The body of a micro servo holds a 10 × 8 × 12 mm motor and two gear axles between two covers, 22.8 × 12.2 mm at their joints and 11.5 mm apart. With x from the middle toward the motor and z up from the lower joint, the motor's axis is at x 6.1 and its front at z 9.7, with a 4.0 mm nose; a fixed pin's 1.3 mm foot starts at x 0.5, z 8.85, its gear resting at z 11.58; the output's 1.2 mm stem turns at x -5.5 from z 8.98, with a gear resting at z 12.93; and a wheel of 4.83 mm radius sweeps round the fixed pin above z 11.6. The stem brings 50 N of thrust and 20 N sideways, four 1.2 mm screws pass at x ±10.1, y ±4.8, two 1.0 mm wires leave at the far end, down through a 2.7 mm notch in the lower cover, under a 5 N pull, and 200,000 are needed yearly.

One moulding has to set the motor and the lower ends of both axles, so the motor's hole, the pin's seat and the stem's bearing share a 1.0 mm deck. The upper cover holds the axles' upper ends. PA6 is chosen because the stem runs directly in it. The mould parts on the lower joint and pulls straight.

The motor's nose is pressed into a 3.98 mm hole, and six crush ribs, each overlapping the can by 0.04 mm, hold it. The pin's seat is 1.29 mm. The stem's bearing is 1.25 mm across and 3.95 mm deep, with a 1.0 mm floor under the thrust, and 0.8 mm ribs tie its boss to the walls.

That boss has a radius of 1.5 mm, but the sweeping wheel comes within 6.0 - 4.83 = 1.17 mm of its axis. A flat at 1.0 mm lets the wheel pass.

A comb with two 0.7 mm slots squeezes the wires by 30% to resist the pull. The slots open downward, and a rib on the lower cover keeps the wires in them. Lips at both joints locate the covers.

The model, in CadQuery:

```python
"""Middle case. Origin: the middle of its face on the lower seam. Levels such as DECK_Z count from the servo's base, 4.3 below it."""

import math
import cadquery as cq

CASE_L = 22.8
CASE_W = 12.2  # fits the class's frame opening of 23.3 x 12.7
CORNER_R = 0.6
INSIDE_R = 0.4  # upright inside corners
FLOOR_R = 0.25  # where walls meet a floor or ceiling
WALL = 1.0
DRAFT = 0.5
LOWER_SEAM = 4.3
UPPER_SEAM = 15.8
DECK_Z = 15.0  # the gear deck lies below the seam, which leaves height for wide teeth
BORE_LEAD_IN = 0.1  # at the mouths of bearings and pilots
CRUSH = 0.04  # how far each stands into what it holds
CRUSH_R = 0.3
CRUSH_TIP_R = 0.1  # at the end of its lead-in
SCREW_INSET = 1.3
SCREW_CLEAR = 1.35
SCREW_BOSS_R = 1.2
SCREWS = [(i * (CASE_L / 2 - SCREW_INSET), j * (CASE_W / 2 - SCREW_INSET)) for i, j in ((-1, -1), (1, 1), (-1, 1), (1, -1))]
LIP_PLAY = 0.06  # a side
LIP_TAPER = 6
LIP_SIDE_L = 16
LIP_END_L = 5.6
DECK_LIP_H = 0.8
DECK_LIP_W = 0.6
DECK_LIP_GAP = 7.6  # in the side lips, for the first gear's wheel
LIP_RIB_X = 7.2  # crush ribs on the side lips
LIP_RIB_Y = 2.2  # and on the end lips
LAP_INSET = 0.5  # of the half lap at the lower seam
LAP_W = 0.4
LAP_H = 0.5
WIRE_D = 1.0
NOTCH_W = 2.7
TONGUE_H = 1.3
GRIP_X = -7.3  # the comb that grips the lead
GRIP_Z = 3.3
GRIP_L = 1.0  # along the wires
GRIP_SLOT = 0.7  # one for each wire, which it squeezes by 30 %
GRIP_PITCH = 1.5
GRIP_MOUTH = 1.1
GRIP_FLARE = 25  # a side
COMB_W = 4.2
COMB_TIP_Z = 2.0
AXLE_CENTRES = 6.0
MESH_1_CENTRES = 5.6  # motor pinion to first gear
MESH_1_FACE = 0.7
OUTPUT_FROM_END = 5.9
OUTPUT_X = OUTPUT_FROM_END - CASE_L / 2
MIDDLE_X = OUTPUT_X + AXLE_CENTRES
MOTOR_X = MIDDLE_X + MESH_1_CENTRES
WHEEL_GAPS = (0.35, 0.4, 0.25)  # between wheels that overlap, each more than their floats and tilts take up
FILM = 0.02  # of grease under each gear and under the output pin
GEAR_1_Z = 15.9
GEAR_2_Z = GEAR_1_Z + MESH_1_FACE + WHEEL_GAPS[0]
RUN_PLAY = 0.05  # of the bores on the ground pins, on the diameter
PIN_D = 1.2
PIN_FOOT_D = 1.3  # the mean of the knurl, whose ridges are not drawn
PRESS = 0.01  # of the middle pin's foot in the deck, besides the knurl's bite
BOSS_D = 3.0  # round each pin
RIB_T = 0.8  # under the deck
MIDDLE_PIN_Z = 13.15
MIDDLE_SEAT = GEAR_1_Z - FILM
OUTPUT_PIN_L = 11
OUTPUT_PIN_TOP = 24.3
OUTPUT_HOLE_Z = OUTPUT_PIN_TOP - OUTPUT_PIN_L - FILM  # the pin's tip runs on this floor, which takes the output's thrust
PILOT_DEEP = 0.3
OUTPUT_SEAT = GEAR_2_Z + PILOT_DEEP - FILM
BOSS_FLAT = 1.0  # from the output's axis: the first gear's tips pass it
BOSS_FLAT_Z = 15.6
MOTOR_D = 10
MOTOR_FLATS = 8
MOTOR_NOSE_D = 4.0
MOTOR_PLAY = 0.15  # in its pocket, between the crush ribs
NOSE_PRESS = 0.02  # in the deck's hole, which sets the first mesh
POCKET_RIB_L = 8.5  # six crush ribs: two on each flat, one on each round
POCKET_RIB_RAMP = 1.5
POCKET_RIB_PITCH = 4.0  # on the flats
PARTITION_T = 0.7  # holds the motor's inner flat


def lean(height, angle):
    """How far a wall of this height leans in."""
    return abs(height) * math.tan(math.radians(angle))


def mouth(d):
    """The cone that opens a hole of diameter d in the face z = 0, the hole lying below."""
    return drafted_round(d + 2 * BORE_LEAD_IN, -2 * BORE_LEAD_IN, 45)


def crush_rib(length, ramp):
    """A round rib that stands on z = 0 and ends in a lead-in."""
    return (
        cq.Workplane("XZ")
        .polyline([(0, 0), (CRUSH_R, 0), (CRUSH_R, length - ramp), (CRUSH_TIP_R, length), (0, length)])
        .close()
        .revolve(360, (0, 0, 0), (0, 1, 0))
    )


def drafted(length, width, height, angle=DRAFT, radius=0):
    """A rectangle on z = 0 raised by height, or sunk if that is negative, its walls leaning in, or out if the angle is negative."""
    start = 0
    if angle < 0:
        # Drawn from its wide end
        grow = lean(height, -angle)
        length, width = length + 2 * grow, width + 2 * grow
        radius = radius + grow if radius else 0
        start, height, angle = height, -height, -angle
    outline = cq.Sketch().rect(length, width)
    if radius:
        outline = outline.vertices().fillet(radius)
    return cq.Workplane("XY", origin=(0, 0, start)).placeSketch(outline).extrude(height, taper=angle)


def drafted_round(d, height, angle=DRAFT):
    """The same for a circle."""
    way = cq.Vector(0, 0, math.copysign(1, height))
    return cq.Workplane(obj=cq.Solid.makeCone(d / 2, d / 2 - lean(height, angle), abs(height), cq.Vector(0, 0, 0), way))


def lips(inset, width, height, angle, longer=0, gap=0):
    """Strips along the four walls, their outer edge `inset` from the case's outline; those at the sides may have a gap."""
    x, y = CASE_L / 2 - inset - width / 2, CASE_W / 2 - inset - width / 2
    end = drafted(width, LIP_END_L + longer, height, angle)
    strips = end.translate((x, 0, 0)).union(end.translate((-x, 0, 0)))
    if gap:
        side = drafted((LIP_SIDE_L - gap) / 2 + longer, width, height, angle)
        middles = (-(LIP_SIDE_L + gap) / 4, (LIP_SIDE_L + gap) / 4)
    else:
        side = drafted(LIP_SIDE_L + longer, width, height, angle)
        middles = (0,)
    for middle in middles:
        strips = strips.union(side.translate((middle, y, 0))).union(side.translate((middle, -y, 0)))
    return strips


seam, deck = UPPER_SEAM - LOWER_SEAM, DECK_Z - LOWER_SEAM
ceiling = deck - WALL
pocket = MOTOR_PLAY / 2 + ceiling * math.tan(math.radians(DRAFT))
stand_off = CRUSH_R - CRUSH

case = drafted(CASE_L, CASE_W, seam, radius=CORNER_R)

# The deck is sunk inside the rim, which stays wide under the lips
well = drafted(CASE_L - 2 * WALL, CASE_W - 2 * WALL, deck - seam, 2 * DRAFT)
well = well.cut(
    lips(0, WALL + DECK_LIP_W + 1.5 * LIP_PLAY, deck - seam, -2 * DRAFT, longer=2 * LIP_PLAY, gap=DECK_LIP_GAP)
)
block_w = 2 * (SCREW_INSET + SCREW_BOSS_R)
block = drafted(block_w, block_w, deck - seam, -2 * DRAFT, SCREW_BOSS_R)
for x, y in SCREWS:
    well = well.cut(block.translate((x + math.copysign(SCREW_INSET, x), y + math.copysign(SCREW_INSET, y), 0)))
case = case.cut(well.translate((0, 0, seam)))

# Motor pocket, and the room for the lead behind the partition
can = drafted_round(MOTOR_D + 2 * pocket, ceiling).intersect(
    drafted(MOTOR_FLATS + 2 * pocket, 2 * MOTOR_D, ceiling)
)
case = case.cut(can.translate((MOTOR_X, 0, 0)))

# The lead room's outline is drawn INSIDE_R within its walls, then offset to round its corners
screw_x, screw_y = CASE_L / 2 - SCREW_INSET, CASE_W / 2 - SCREW_INSET
end_x, side_y = CASE_L / 2 - WALL - INSIDE_R, CASE_W / 2 - WALL - INSIDE_R
boss_r = SCREW_BOSS_R + INSIDE_R
boss_y = screw_y - math.sqrt(boss_r**2 - (screw_x - end_x) ** 2)
boss_x = -screw_x + math.sqrt(boss_r**2 - (screw_y - side_y) ** 2)
can_r, can_flat = MOTOR_D / 2 + pocket, MOTOR_FLATS / 2 + pocket
can_y = math.sqrt(can_r**2 - can_flat**2)  # where the motor's flat meets its round
bend_r = PARTITION_T + INSIDE_R
round_r = can_r + bend_r
round_x = MOTOR_X - math.sqrt(round_r**2 - side_y**2)
bend_x, bend_y = MOTOR_X - can_flat * round_r / can_r, can_y * round_r / can_r
flat_x = MOTOR_X - can_flat - bend_r
core = (
    cq.Workplane("XY")
    .moveTo(-end_x, boss_y)
    .radiusArc((boss_x, side_y), -boss_r)
    .lineTo(round_x, side_y)
    .radiusArc((bend_x, bend_y), -round_r)
    .radiusArc((flat_x, can_y), -bend_r)
    .lineTo(flat_x, -can_y)
    .radiusArc((bend_x, -bend_y), -bend_r)
    .radiusArc((round_x, -side_y), -round_r)
    .lineTo(boss_x, -side_y)
    .radiusArc((-end_x, -boss_y), -boss_r)
    .close()
    .val()
)
room_foot = core.offset2D(INSIDE_R)[0]
room_top = core.offset2D(INSIDE_R - lean(ceiling, DRAFT))[0].moved(cq.Location(cq.Vector(0, 0, ceiling)))
lead_room = cq.Workplane(obj=cq.Solid.makeLoft([room_foot, room_top], True)).faces(">Z").edges().fillet(FLOOR_R)
case = case.cut(lead_room)

nose_d = MOTOR_NOSE_D - NOSE_PRESS
case = case.cut(cq.Workplane("XY", origin=(MOTOR_X, 0, ceiling)).circle(nose_d / 2).extrude(WALL))
case = case.cut(mouth(nose_d).rotate((0, 0, 0), (1, 0, 0), 180).translate((MOTOR_X, 0, ceiling)))
pocket_rib = crush_rib(POCKET_RIB_L, POCKET_RIB_RAMP).rotate((0, 0, 0), (1, 0, 0), 180)
flat_rib_x, round_rib_y = MOTOR_FLATS / 2 + stand_off, MOTOR_D / 2 + stand_off
for i in (-1, 1):
    for j in (-1, 1):
        case = case.union(pocket_rib.translate((MOTOR_X + i * flat_rib_x, j * POCKET_RIB_PITCH / 2, ceiling)))
    case = case.union(pocket_rib.translate((MOTOR_X, i * round_rib_y, ceiling)))

# Ribs tie the output pin's boss to the side walls and the partition
mid_deck = ceiling + WALL / 2
rib_l = MOTOR_X - OUTPUT_X - (MOTOR_FLATS + PARTITION_T) / 2
ribs = drafted(RIB_T, CASE_W - WALL, OUTPUT_HOLE_Z - DECK_Z).union(
    drafted(rib_l, RIB_T, OUTPUT_HOLE_Z - DECK_Z).translate((rib_l / 2, 0, 0))
)
case = case.union(ribs.translate((OUTPUT_X, 0, mid_deck)))

# The comb that grips the lead, and the rib that ties it and the boss to the end wall
comb_tip = COMB_TIP_Z - LOWER_SEAM
comb = drafted(GRIP_L, COMB_W, DECK_Z - WALL / 2 - COMB_TIP_Z, -DRAFT)
case = case.union(comb.translate((GRIP_X, 0, comb_tip)))
mouth_h = GRIP_MOUTH / 2
mouth_top = GRIP_MOUTH / 2 - mouth_h * math.tan(math.radians(GRIP_FLARE))
for y in (-GRIP_PITCH / 2, GRIP_PITCH / 2):
    grip = cq.Workplane("YZ", origin=(GRIP_X, y, comb_tip))
    case = case.cut(
        grip.slot2D(2 * (GRIP_Z + WIRE_D / 2 - COMB_TIP_Z), GRIP_SLOT, 90).extrude(GRIP_L, both=True)
    )
    grip = cq.Workplane("YZ", origin=(GRIP_X, y, comb_tip))
    case = case.cut(
        grip.polyline([(-GRIP_MOUTH / 2, 0), (GRIP_MOUTH / 2, 0), (mouth_top, mouth_h), (-mouth_top, mouth_h)])
        .close()
        .extrude(GRIP_L, both=True)
    )
tie_l = GRIP_X + (CASE_L - WALL) / 2
case = case.union(drafted(tie_l, RIB_T, -mid_deck).translate((GRIP_X - tie_l / 2, 0, mid_deck)))

# Bosses above and below the deck: the middle pin's seat and the output pin's bearing; the gears stand on them
for x, hole_d, seat, floor in (
    (MIDDLE_X, PIN_FOOT_D - PRESS, MIDDLE_SEAT, MIDDLE_PIN_Z),
    (OUTPUT_X, PIN_D + RUN_PLAY, OUTPUT_SEAT, OUTPUT_HOLE_Z),
):
    case = case.union(drafted_round(BOSS_D, seat - DECK_Z + WALL / 2).translate((x, 0, mid_deck)))
    case = case.union(drafted_round(BOSS_D, floor - DECK_Z - WALL / 2, 2 * DRAFT).translate((x, 0, mid_deck)))
    case = case.cut(
        cq.Workplane("XY", origin=(x, 0, floor - LOWER_SEAM)).circle(hole_d / 2).extrude(seat - floor)
    )
    case = case.cut(mouth(hole_d).translate((x, 0, seat - LOWER_SEAM)))
case = (
    case.edges("%CIRCLE")
    .filter(lambda e: abs(e.Center().z - deck) < FILM and e.IsClosed() and e.Center().x < MOTOR_X - WALL)
    .fillet(FLOOR_R)
)

# A flat on the output's boss lets the first gear's wheel pass
flat = drafted(BOSS_D / 2, BOSS_D, OUTPUT_SEAT - BOSS_FLAT_Z, -DRAFT)
case = case.cut(flat.translate((OUTPUT_X + BOSS_FLAT + BOSS_D / 4, 0, BOSS_FLAT_Z - LOWER_SEAM)))

# Lips into the gear cover, with the crush ribs that centre it and keep it on
deck_lips = lips(WALL + LIP_PLAY, DECK_LIP_W, DECK_LIP_H, LIP_TAPER, gap=DECK_LIP_GAP)
case = case.union(deck_lips.translate((0, 0, seam)))
lip_rib = crush_rib(DECK_LIP_H, DECK_LIP_H / 2)
for x, y in (
    (LIP_RIB_X, CASE_W / 2 - WALL - stand_off),
    (CASE_L / 2 - WALL - stand_off, LIP_RIB_Y),
):
    for i, j in ((-1, -1), (1, 1), (-1, 1), (1, -1)):
        case = case.union(lip_rib.translate((i * x, j * y, seam)))

# Lips into the bottom cover, and the tongue that closes the lead's notch
case = case.union(lips(LAP_INSET, LAP_W, -LAP_H, 2 * DRAFT))
tongue = drafted(WALL, NOTCH_W - 2 * LIP_PLAY, -TONGUE_H, 2 * DRAFT)
case = case.union(tongue.translate(((WALL - CASE_L) / 2, 0, 0)))

# Screw holes, drafted from both ends
for way in (1, -1):
    hole = drafted_round(SCREW_CLEAR, way * seam / 2, -1.1 * DRAFT)
    for x, y in SCREWS:
        case = case.cut(hole.translate((x, y, seam / 2)))

result = case
```
